An electronics box on top of a beach robot has a folded hood, 316 mm wide and 183 high, that is open at the back; this part closes that end against rain and blown sand, and comes off for service. From the hood's lower edge and open end, M4 nuts sit in both side walls 14 mm in, at 45 and 160 up, and the box's floor runs 12 mm out past the hood. The part carries an emergency stop button for a 22 mm hole, with 40 mm of body behind the panel, and an M16 cable gland. Units inside fill the hood up to 62 high and to within 16 mm of its end. Ten a year are wanted, all in salt air.

Rain must run off the joint and not into it, so the part is a cap that fits over the hood. Its top flange and cheeks overlap the hood by 25 mm, and four M4 screws through the cheeks hold it. A cap exactly as wide inside as the hood, 316 mm, would scrape or jam, since two coats of paint take about 0.15 mm at each side. So it is 317 wide inside, and its top flange lies 0.5 above the roof. That leaves about 0.35 at each cheek for bending error, and the screws draw the cheeks in. The hood's roof is level, so water can still creep in under the top flange; its edge gets a bead of sealant each time the cap is fitted, carried on along both ends of the flange, where the corners are open over the 25 mm of overlap. The bead has to be cut before the cap comes off.

One blank of 2 mm 5052 aluminium gives the sloping face, top, cheeks and lower face with four bends. It is light, bends well and is painted. But the bends leave the corners open: a slot up to 3 mm wide runs 14 mm from the face to the hood at each upper corner, where rain would fall straight in, and another runs about 48 mm down each side of the lower face. All four are filled with polyurethane sealant after painting, the upper ones no further than the hood's end, so that the cap still slides on.

The face stands out furthest at 45 mm up, where its inside is 33 mm from the hood. Above that it leans back by 8 degrees; below, it turns in and ends about 5 mm clear of the floor's edge, so water that does get in can drain. Left open, that gap would let in blown sand along its whole width, so a strip of open filter foam 10 mm thick and 20 high is glued inside the lower face, reaching 3 mm below its edge; it stops the sand there and lets water through. The floor's sides are turned up 25 mm and stand 2.5 mm inside the cheeks, so sand could also blow in beside them, past the hood's end: each cheek has a piece of the same foam, 4 mm thick, 12 long and 25 high, glued inside its lower edge from the hood's end outward. Sand clogs the foam in time, so it is rinsed whenever the cap is off.

The button sits about 129 mm up and the gland about 90 mm, one to each side. Both are above the units, so the button's 40 mm body and the cable have free space behind them.

The model, in CadQuery, without the foam and the sealant, which are put on after painting:

```python
"""Box back. Drawn facing -y: y = 0 is the middle of the hood, whose open end lies at y = -197 and whose lower edge lies at z = 515."""

import math
import cadquery as cq

BOX_X = 158
BOX_Z = 515
BOX_TOP = 698
BOX_T = 2
CAP_PLAY = 0.5                                       # over the hood, at each cheek and under the top, for paint and bending
CAP_X, CAP_ROOF = BOX_X + CAP_PLAY, BOX_TOP + CAP_PLAY                         # half width and top of the cap's inside
CAP_TOP, CAP_KNEE, CAP_CHIN, CAP_EDGE = 211, (230, 560), 214, 172              # distances from the hood's middle toward -y; the knee's second number is its height z
CAP_SCREWS = [(183, 560), (183, 675)]
STOP_AT, LOOM_AT = (-70, 85), (95, 45)               # on the back cap
X = cq.Vector(1, 0, 0)
Y = cq.Vector(0, 1, 0)

CAP_UP = cq.Vector(0, CAP_KNEE[0] - CAP_TOP, CAP_ROOF - CAP_KNEE[1])
CAP = cq.Plane(origin=(0, -CAP_KNEE[0], CAP_KNEE[1]), xDir=X, normal=X.cross(CAP_UP))   # the inside of the cap's sloping face


def bend_edges(*points):
    """Selects the two bend lines whose middles lie at the points."""
    first, second = [cq.selectors.NearestToPointSelector(p.toTuple()) for p in points]
    return first + second


def box_cap():
    """A faceted end that fits over the hood."""
    w, length = CAP_X - BOX_T, CAP_UP.Length
    knee, top, chin = CAP.origin, cq.Vector(0, -CAP_TOP, CAP_ROOF), cq.Vector(0, -CAP_CHIN, BOX_Z - 1)
    lower = (chin - knee).normalized()

    # Roof, sloping face and lower face: one bent strip, with its outer corners BOX_T outside the inner ones
    top_out = CAP.toWorldCoords((0, length + BOX_T * math.tan(CAP_UP.getAngle(Y) / 2), BOX_T))
    knee_out = CAP.toWorldCoords((0, -BOX_T * math.tan(lower.getAngle(CAP_UP * -1) / 2), BOX_T))
    chin_out = chin + lower.cross(X) * BOX_T
    profile = [(-CAP_EDGE, CAP_ROOF)]
    profile += [(p.y, p.z) for p in (top, knee, chin, chin_out, knee_out, top_out)]
    profile += [(-CAP_EDGE, CAP_ROOF + BOX_T)]
    body = (
        cq.Workplane("YZ")
        .polyline(profile).close()
        .extrude(w, both=True)
        .edges(bend_edges(top, knee)).fillet(BOX_T)
        .edges(bend_edges(top_out, knee_out)).fillet(2 * BOX_T)
    )

    # Cheeks, each with its bend along the sloping face
    r, R, c = BOX_T, 2 * BOX_T, math.sqrt(0.5)
    bend = (
        cq.Workplane(cq.Plane(origin=CAP.toWorldCoords((w, 1, -BOX_T)), xDir=X, normal=CAP.yDir))
        .moveTo(0, -R)
        .threePointArc((R * c, -R * c), (R, 0))
        .lineTo(r, 0)
        .threePointArc((r * c, -r * c), (0, -r))
        .close()
        .extrude(length - 3)
    )
    a, b = CAP.toWorldCoords((0, 1, -BOX_T)), CAP.toWorldCoords((0, length - 2, -BOX_T))
    cheek = (
        cq.Workplane("YZ", origin=(CAP_X, 0, 0))
        .polyline([
            (a.y, a.z),
            (b.y, b.z),
            (-CAP_EDGE, CAP_ROOF - 2),
            (-CAP_EDGE, BOX_Z - 1),
            (-CAP_CHIN + 2, BOX_Z - 1),
        ])
        .close()
        .extrude(BOX_T)
        .union(bend)
    )
    body = body.union(cheek).union(cheek.mirror("YZ"))

    screws = (
        cq.Workplane("YZ")
        .pushPoints([(-y, z) for y, z in CAP_SCREWS])
        .circle(4.5 / 2)
        .extrude(CAP_X + 3, both=True)
    )
    return body.cut(screws)


# After painting, the four open corners are filled with sealant, and filter foam is glued inside the lower face and the cheeks
cap = (
    box_cap()
    .cut(cq.Workplane(CAP).pushPoints([STOP_AT]).circle(22.3 / 2).extrude(3, both=True))
    .cut(cq.Workplane(CAP).pushPoints([LOOM_AT]).circle(16.3 / 2).extrude(3, both=True))
)

result = cap
```
